We need the larger of the two panels that cover a weight bench's pad. Sweat, skin and wiping with cleaner are its daily life.

Datum: the middle of the pad's length. Board and foam together form a block 1,093 x 293 mm and 48 mm thick, or 47 mm over the recess described below, with 34 mm corners and top and bottom edges rounded at 8 mm. Your panel covers it from the front end toward the rear. A second panel takes over there: its edge lies on top of yours, 471.5 mm behind the datum, and the two are sewn together.

Under the board there is a recess 1 mm deep for the panel's edge, reaching 27 mm in from the block's outline. The panel must finish inside it, because the board's face beyond it rests on the frame. 20,000 a year.

Vinyl-coated fabric keeps sweat out of the foam and wipes clean. The fabric behind the vinyl carries the tension when the panel is pulled tight and stapled. At 1 mm thick it fills the recess under the board exactly, so the hem lies level with the wood. At the seam, where the two panels' hems lie one on the other, the fabric stands 1 mm proud; the frame ends about 25 mm short of that place. It also stands proud at the two front corners, where the hem's edge has about 41 mm of fabric too much and lies in folds; the frame ends over 60 mm short of them.

Stretched over the block, the panel measures 295 mm across, with 35 mm corners and 9 mm edges. It wraps the front end and both sides and turns under the board. The hem ends 26 mm in from the pad's outer face, or 25 mm from the block, which leaves 2 mm free in the recess for uneven pulling.

At the rear it runs to 481.5 mm behind the datum. That puts 10 mm under the other panel's edge, enough width for the seam.

The panel is cut flat, sewn to its neighbour and then stretched on, so no forming tool is needed.

The model, in FreeCAD:

```python
"""Main cover."""

import FreeCAD as App
import Part
from FreeCAD import Vector

PAD_L, PAD_W, PAD_CORNER, PAD_EDGE = 1095, 295, 35, 9
SEAM_X = PAD_L / 2 - 76
SEAM_LAP = 10  # the head panel is sewn over the main panel
BOARD_T = 18
FOAM_T = 30
COVER_T = 1
HEM = 26
BOARD_EDGE = PAD_EDGE - COVER_T
FILLING_T = BOARD_T - COVER_T + FOAM_T


def slab(inset, height):
    """The pad's outline, set in by inset."""
    length, width = PAD_L - 2 * inset, PAD_W - 2 * inset
    box = Part.makeBox(length, width, height, Vector(-length / 2, -width / 2, 0))
    upright = [e for e in box.Edges if e.BoundBox.ZLength > height / 2]
    return box.makeFillet(PAD_CORNER - inset, upright)


def filling(grow=0):
    """What the cover is stretched over; z = 0 is the floor of the board's rebate."""
    height = FILLING_T + 2 * grow
    body = slab(COVER_T - grow, height).translated(Vector(0, 0, -grow))
    rims = [e for e in body.Edges if e.BoundBox.ZLength < height / 2]
    return body.makeFillet(BOARD_EDGE + grow, rims)


end = SEAM_X + SEAM_LAP
beyond_end = Part.makeBox(PAD_L, 2 * PAD_W, 2 * PAD_W, Vector(end, -PAD_W, -PAD_W))

result = (
    filling(COVER_T)
    .cut(filling())
    .cut(slab(HEM, HEM).translated(Vector(0, 0, -HEM)))
    .cut(beyond_end)
    .removeSplitter()
)
Part.show(result)
```
